A prosthetic foot needs a joint piece between its springs and the standard adjustable receiver above. Heights count from the top of the dome, on the vertical axis.

- Above: a standard four-screw pyramid, 12.5 mm square at the neck, 11 mm high, 19 mm across the corners, with faces undercut 14°. It stands on a dome of 25 mm radius.
- The receiver has a 27 mm bore and a spherical seat out to 32 mm diameter. It must tilt 7° in any direction.
- Below: a flat spring leaf sloping 30° down towards the toes, crossing the axis 23 mm below the datum.
- Two M6 bolts come up square to that slope, 5 mm up it from the axis and 11.5 mm to each side, and reach 8.3 mm into the part.
- Toe load: 1,472 N, 125 mm ahead of the axis.
- At most 41 mm across. Weight at the foot is felt in every swing, so keep it low.
- Sweat and rain; 300 a year.

Pyramid, dome and foot are one piece, so no screw joint between them has to carry the ankle's bending. Titanium grade 5 saves 43% of the mass of the same piece in steel, and it doesn't rust.

The body is turned to 36 mm from bar. That keeps dome under the edge of the 32 mm seat up to 6° of tilt; at 7° the edge overhangs by 0.3 mm. A 1 mm chamfer on the pyramid's top corners lets them pass inside the 27 mm bore at 7°. The four undercut faces are milled, with a 1 mm radius at their roots.

The underside is milled to the 30° slope. The toe load levers the leaf about the block's front edge and pulls each bolt with about 1,472 × 109 / (23.8 × 2) = 3.4 kN. The threads are 12.5 mm deep, so the bolts can't bottom. Two 14 mm hollows from below remove idle metal and leave a 2 mm web between them.

CAD program (CadQuery, mm):

```python
"""Ankle block."""

import math
import cadquery as cq

ANKLE_Z = 101  # top of the ankle dome
PITCH = {3: 0.5, 4: 0.7, 5: 0.8, 6: 1, 8: 1.25}
DOME_R = 25
DOME_D = 36
DOME_LAND = 22
PYRAMID_NECK, PYRAMID_H, PYRAMID_D, PYRAMID_SLOPE, PYRAMID_ROOT = 12.5, 11, 19, 14, 1
KEEL_Z = 78
KEEL_SLOPE = 30
BLOCK_D, BLOCK_BOLTS, BLOCK_TAP, BLOCK_HOLLOWS = DOME_D, (-5, 11.5), 12.5, (14, 16, -7)  # two hollows lighten it: diameter, spacing, roof
DOME_DROP = math.sqrt(DOME_R**2 - (DOME_LAND / 2) ** 2)


def tan(degrees):
    return math.tan(math.radians(degrees))


SLOPE = math.radians(KEEL_SLOPE)
BLOCK_FOOT = cq.Plane(
    origin=(0, 0, KEEL_Z - ANKLE_Z),
    xDir=(math.cos(SLOPE), 0, -math.sin(SLOPE)),
    normal=(math.sin(SLOPE), 0, math.cos(SLOPE)),
)
KEEL_HOLES = [(BLOCK_BOLTS[0], side * BLOCK_BOLTS[1]) for side in (1, -1)]


def tapped(plane, points, d, depth):
    """Blind threads up from the plane, with the tap drill two pitches deeper."""
    pitch = PITCH[d]
    thread = cq.Workplane(plane).pushPoints(points).circle(d / 2).extrude(depth)
    drill = cq.Workplane(plane).pushPoints(points).circle(round(d - pitch, 1) / 2).extrude(depth + 2 * pitch)
    return thread.union(drill)


def dome_point(r):
    """The point of the dome's profile at that radius from the axis."""
    return r, math.sqrt(DOME_R**2 - r**2) - DOME_DROP


def pyramid_dome(foot):
    """The dome on a round foot that ends at that height, and the boss from which the pyramid is cut."""
    return (
        cq.Workplane("XZ")
        .moveTo(0, foot)
        .lineTo(DOME_D / 2, foot)
        .lineTo(*dome_point(DOME_D / 2))
        .threePointArc(dome_point((DOME_D + DOME_LAND) / 4), (DOME_LAND / 2, 0))
        .lineTo(PYRAMID_D / 2, 0)
        .lineTo(PYRAMID_D / 2, PYRAMID_H)
        .lineTo(0, PYRAMID_H)
        .close()
        .revolve(360, (0, 0, 0), (0, 1, 0))
    )


def pyramid_flank():
    """What is cut from the boss to leave one of the four faces."""
    neck, top = PYRAMID_NECK / 2, PYRAMID_NECK / 2 + PYRAMID_H * tan(PYRAMID_SLOPE)
    return (
        cq.Workplane("XZ")
        .polyline([(neck, 0), (DOME_D, 0), (DOME_D, PYRAMID_H), (top, PYRAMID_H)])
        .close()
        .extrude(DOME_D / 2, both=True)
        .edges(cq.selectors.NearestToPointSelector((neck, 0, 0)))
        .fillet(PYRAMID_ROOT)
    )


def ankle_block_blank():
    foot = BLOCK_FOOT.origin.z - BLOCK_D / 2 * tan(KEEL_SLOPE) + 1
    return pyramid_dome(foot).faces(">Z").edges().chamfer(1)


hollow, spacing, roof = BLOCK_HOLLOWS
part = ankle_block_blank()
flank = pyramid_flank()
for a in (0, 90, 180, 270):
    part = part.cut(flank.rotate((0, 0, 0), (0, 0, 1), a))

below_foot = cq.Workplane(BLOCK_FOOT).rect(2 * BLOCK_D, 2 * BLOCK_D).extrude(-BLOCK_D)
hollows = (
    cq.Workplane("XY", origin=(0, 0, roof))
    .pushPoints([(-spacing / 2, 0), (spacing / 2, 0)])
    .circle(hollow / 2)
    .extrude(-BLOCK_D - roof)
)

result = part.cut(below_foot).cut(tapped(BLOCK_FOOT, KEEL_HOLES, 6, BLOCK_TAP)).cut(hollows)
```
